Solvent and resist drip onto the sloping panel of a spin coater, and the display's window is an open cut-out. Something must close the joint between panel and screen, so that spills do not run down to the circuit board behind.

With the window's centre as datum, the cut-out is 58 wide and 44 high. The screen's glass lies behind it, from -37.5 to +31.7 across and ±25 in height, 1.3 behind the panel's back face. Screen and board are screwed up to the panel together, from behind. In the gap between panel and screen, nothing else stands nearer than 42 to the right. The part should not show in the window, and must stay in place while the board is fitted. The thin glass can take only light pressure. We need 150 a year.

Light pressure and an uneven gap call for soft foam. Its cells must be closed, or it soaks up the spill and passes it on to the board, and acetone and isopropanol must not attack it. I take 2 mm sheet of soft closed-cell EPDM, which the screen squeezes to 1.3, or by 35 %. Self-adhesive backing holds it to the panel until the board goes in.

It is a plain frame. The opening is 59 x 45, set back 0.5 mm from the window's edge all round, so it stays out of sight. The outside is 64 x 50, which gives a band 2.5 mm wide and matches the glass in height. On the right the glass ends early, so the foam overhangs it by 0.3 mm and still seals on 2.2 mm. The outer corners have a 2 mm radius. A laser cuts the frame from sheet, with no die to pay for.

The part in CadQuery (millimetres):

```python
"""Display gasket."""

import cadquery as cq

WINDOW_W = 58
WINDOW_H = 44
BOARD_CORNER = 2
DISPLAY_GASKET_T = 2  # foam that keeps spills off the control board; the screen squeezes it to 1.3
DISPLAY_GASKET_FROM, DISPLAY_GASKET_TO = 0.5, 3  # outside the window's edge

result = (
    cq.Workplane("XY")
    .rect(WINDOW_W + 2 * DISPLAY_GASKET_TO, WINDOW_H + 2 * DISPLAY_GASKET_TO)
    .extrude(DISPLAY_GASKET_T)
    .edges("|Z")
    .fillet(BOARD_CORNER)
    .cut(
        cq.Workplane("XY")
        .rect(WINDOW_W + 2 * DISPLAY_GASKET_FROM, WINDOW_H + 2 * DISPLAY_GASKET_FROM)
        .extrude(DISPLAY_GASKET_T)
    )
)
```
